Fitters change a robot's two batteries through an opening in its back. Please design the door. It should look like part of the back and open with one hand tool.

Datum: middle of the rear edge of the shelf above the batteries, x sideways, y back, z up. That edge has two M3 threads at x = ±66, z = 0.

The opening runs from x = −80 to 80 and from z = −208 to 10, with corners of radius 3. The shell around it is 2.5 mm thick. Its outer surface lies 21 to 22 mm behind the datum in the middle and curves forward by about 1 mm at the opening's sides. The batteries' handles stand out to y = 14. The batteries themselves reach out to x = ±76.5 and up to z = −6. Behind the opening's upper corners, brackets bonded to the inside of the shell reach in to x = ±71, from z = −53 up.

There is no load beyond handling and an occasional push. The door comes off several times a shift. 50 a year.

The door is a shallow curved panel, 50 a year, so it is printed in PA12 powder and painted like the shell.

It takes its outer surface from the back's own shape and its 2.5 mm wall from the shell. A gap of 0.3 mm all round leaves a panel of 159.4 × 217.4.

Two M3 screws at the top are all that hold it, which keeps a battery change short. The threads lie some 22 mm below the surface, so each screw sits at the bottom of a 10 mm boss with 2 mm of nylon under its head. The 6.4 mm counterbore guides the driver.

The bosses' outer sides lie at x = ±71. Brackets that reach in as far as the brief gives would touch them, so that the door could jam, and would stand 5.5 mm in the way of each battery. I have therefore asked the brackets' designer to cut them back by 9 mm, to x = ±80, wherever they lie behind the opening. They lose no bond by it, as there is no shell there to hold them. The door is drawn to suit: its bosses then clear the brackets by 9 mm, and each battery passes the brackets with 3.5 mm to spare.

The lower edge has no catch. If someone pushes there, the edge gives by some 6 to 7 mm until the panel meets the battery handles. I accept that for a door without hooks to break. If it rattles in use, the lower edge is the place to add a stop.

The part in build123d (millimetres):

```python
"""Battery door, drawn from the floor under the robot: the brief's datum lies at (0, 112, 1340)."""

import math
from bisect import bisect
from functools import cache
from itertools import accumulate
from typing import NamedTuple
from build123d import *

Thread = NamedTuple("Thread", [(name, float) for name in ("pitch", "clear", "head", "sink", "key")])
M = {2: Thread(0.4, 2.4, 3.8, 4.4, 1.5), 3: Thread(0.5, 3.4, 5.5, 6.2, 2.5), 4: Thread(0.7, 4.5, 7, 7.5, 3), 5: Thread(0.8, 5.5, 8.5, 9.5, 4),
     6: Thread(1, 6.6, 10, 11, 5), 8: Thread(1.25, 9, 13, 15, 6)}


def facing(origin, normal, pin):
    """A plane through the origin given; pin is the direction of its x."""
    return Plane(origin, pin, normal)


Y = Vector(0, 1, 0)
Z = Vector(0, 0, 1)
SIDE_Y = (-62, 112)
DECK_T = 8
MID_DECK_Z = 1336
WALL = 2.5
GAP = 0.3
SEAT, BOSS_D, SINK_D = 2, 10, 6.4  # under a cover screw's head; its boss and counterbore
TORSO = tuple((*row, 1.5) for row in (  # with the draft of the moulded shells
    (1076, 154, -135, 133, 40, 4.2, 4.4), (1190, 154, -137, 133, 40, 4.2, 4.4), (1270, 156, -141, 133, 30, 4.6, 4.6), (1325, 157, -148, 134, 16, 4.8, 5.2), (1360, 157, -147, 134, 10, 4.9, 5.2), (1400, 157, -143, 131, 6, 5.1, 5.2),
    (1445, 155, -129, 122, 6, 5.1, 4.8), (1478, 151, -102, 102, 6, 4.7, 4.3), (1499, 142, -68, 75, 6, 4, 3.8), (1511, 126, -36, 46, 6, 3.4, 3.4), (1516, 104, 1, 11, 6, 3, 3)))
DOOR = (160, 218)
DOOR_Z = 1241
DOOR_MOUNTS = [facing((way * 66, SIDE_Y[1], MID_DECK_Z + DECK_T / 2), Y, Z) for way in (1, -1)]
UP = (Align.CENTER, Align.CENTER, Align.MIN)


def front_plane(y):
    """Sketches on it are in (x, z), and are extruded toward -y."""
    return Plane.XZ.offset(-y)


def upright(wire):
    face = Face(wire)
    return face if face.normal_at().Z > 0 else -face


def outline(*corners):
    """A face through corners; a third number rounds that corner."""
    face = upright(Wire.make_polygon([corner[:2] for corner in corners]))
    for u, v, *radius in corners:
        if radius:
            face = face.fillet_2d(radius[0], [min(face.vertices(), key=lambda p: math.hypot(p.X - u, p.Y - v))])
    return face if face.normal_at().Z > 0 else -face


def through(face, y=(-200, 200), mode=Mode.SUBTRACT):
    """Runs a front view through the piece, between two values of y."""
    extrude(front_plane(min(y)) * face, abs(y[1] - y[0]), dir=Y, mode=mode)


def oblong(u, v, r=0):
    """A rectangle between two values on each axis, with round corners."""
    return outline(*((a, b, *[r] * bool(r)) for a, b in ((u[0], v[0]), (u[1], v[0]), (u[1], v[1]), (u[0], v[1]))))


def row_at(rows, z):
    """The row at any height, on curves that pass through the given rows and never overshoot them."""
    k = min(max(bisect([row[0] for row in rows], z) - 1, 0), len(rows) - 2)
    h = rows[k + 1][0] - rows[k][0]
    t = min(max((z - rows[k][0]) / h, 0), 1)

    def slope(i, j):
        rates = [(b[j] - a[j]) / (b[0] - a[0]) for a, b in zip(rows[max(i - 1, 0):i + 1], rows[max(i - 1, 0) + 1:i + 2])]
        return rates[0] if len(rates) == 1 else 2 * rates[0] * rates[1] / sum(rates) if rates[0] * rates[1] > 0 else 0

    return [(1 + 2 * t) * (1 - t) ** 2 * rows[k][j] + t * (1 - t) ** 2 * h * slope(k, j) + t * t * (3 - 2 * t) * rows[k + 1][j] + t * t * (t - 1) * h * slope(k + 1, j) for j in range(1, len(rows[0]))]


def section(z, half, front, back, widest, full_front, full_back, draft=0.0, count=20):
    """One closed section of a body, as four curves through evenly spaced points. Their paces alternate, so that a loft joins them one to one."""
    fine = []
    for k in range(241):
        c, s = math.cos(math.pi * k / 240), math.sin(math.pi * k / 240)
        n, depth = (full_back, back - widest) if c > 0 else (full_front, widest - front)
        r = (abs(c) ** n + abs(s) ** n) ** (-1 / n)
        fine.append(Vector(s * r * (half - math.tan(math.radians(draft)) * abs(depth * c * r)), widest + depth * c * r, z))
    run = [0, *accumulate((b - a).length for a, b in zip(fine, fine[1:]))]
    spots = [(bisect(run, s) - 1, s) for s in (run[-1] * k / count for k in range(1, count))]
    points = [fine[0], *(fine[i] + (fine[i + 1] - fine[i]) * ((s - run[i]) / (run[i + 1] - run[i])) for i, s in spots), fine[-1]]
    ring = 2 * (points + [Vector(-p.X, p.Y, z) for p in points[-2:0:-1]])
    way = lambda k: ((ring[k + 1] - ring[k - 1]) * 8 - (ring[k + 2] - ring[k - 2])) / 12
    quarter = count // 2
    return Wire([Edge.make_spline(ring[k:k + quarter + 1], [way(k) / pace, way(k + quarter) / pace], parameters=[pace * i for i in range(quarter + 1)], scale=False)
                 for k, pace in zip(range(count // 4, 2 * count, quarter), (1, 2, 1, 2))])


@cache
def skin(rows, wall=0.0, dome=False):
    """The body through the rows; with wall, the room that lies so far inside it, which runs past the open ends."""
    low, high = rows[0][0], rows[-1][0]
    bottom, top = low - bool(wall), high - wall - 0.3 if dome and wall else high + bool(wall)

    def inner(z):
        row = row_at(rows, z)
        near = [(row_at(rows, z + wall * math.sin(a)), wall * math.cos(a)) for a in (math.radians(k) for k in range(-85, 86, 5))]
        pick = min if wall > 0 else max
        return [pick(r[0] - w for r, w in near), -pick(-r[1] - w for r, w in near), pick(r[2] - w for r, w in near), *row[3:]]

    heights = [top - (top - bottom) * (k / 160) ** 2 for k in range(160, -1, -1)]
    sizes = [row_at(rows, z + wall * dome * (z - bottom) / (top - bottom)) for z in heights]
    run = [0, *accumulate(math.hypot(z1 - z0, max(abs(v - u) for u, v in zip(a[:3], b[:3]))) for z0, z1, a, b in zip(heights, heights[1:], sizes, sizes[1:]))]
    count = min(max(round(run[-1] / 16), 8), 26)
    spots = [(min(bisect(run, s) - 1, 159), s) for s in (run[-1] * k / count for k in range(count + 1))]
    levels = [heights[i] + (heights[i + 1] - heights[i]) * (s - run[i]) / (run[i + 1] - run[i]) for i, s in spots]
    return Solid.make_loft([section(z, *(inner(z) if wall else row_at(rows, z))) for z in levels])


def part_of(rows, low, high, count=6):
    """The rows between two heights."""
    return tuple((z, *row_at(rows, z)) for z in (low + (high - low) * k / count for k in range(count + 1)))


def bosses(mounts, mode=Mode.SUBTRACT, length=90):
    """Keeps a cover's screw bosses out of its room."""
    with Locations([mount.location for mount in mounts]):
        Cylinder(BOSS_D / 2, length, align=UP, mode=mode)


def screw_seats(mounts, length=90):
    """The counterbored holes of a cover's screws."""
    with Locations([mount.location for mount in mounts]):
        Cylinder(M[3].clear / 2, 2 * SEAT + 1, mode=Mode.SUBTRACT)
    with Locations([mount.offset(SEAT).location for mount in mounts]):
        Cylinder(SINK_D / 2, length, align=UP, mode=Mode.SUBTRACT)


def shell(rows, mounts, wall=WALL, dome=False):
    """A hollow body with a boss and a screw hole at each mount."""
    with BuildPart() as room:
        add(skin(rows, wall, dome))
        bosses(mounts)
    with BuildPart() as cover:
        add(skin(rows))
        add(room.part, mode=Mode.SUBTRACT)
        screw_seats(mounts)
    return cover.part


def door_outline(grow=0.0):
    return oblong((-DOOR[0] / 2 - grow, DOOR[0] / 2 + grow), (DOOR_Z - DOOR[1] / 2 - grow, DOOR_Z + DOOR[1] / 2 + grow), 3 + grow)


with BuildPart() as door:
    add(shell(part_of(TORSO, DOOR_Z - DOOR[1] / 2 - 10, DOOR_Z + DOOR[1] / 2 + 10), DOOR_MOUNTS))
    through(door_outline(-GAP), (100, 200), Mode.INTERSECT)

result = door.part
```
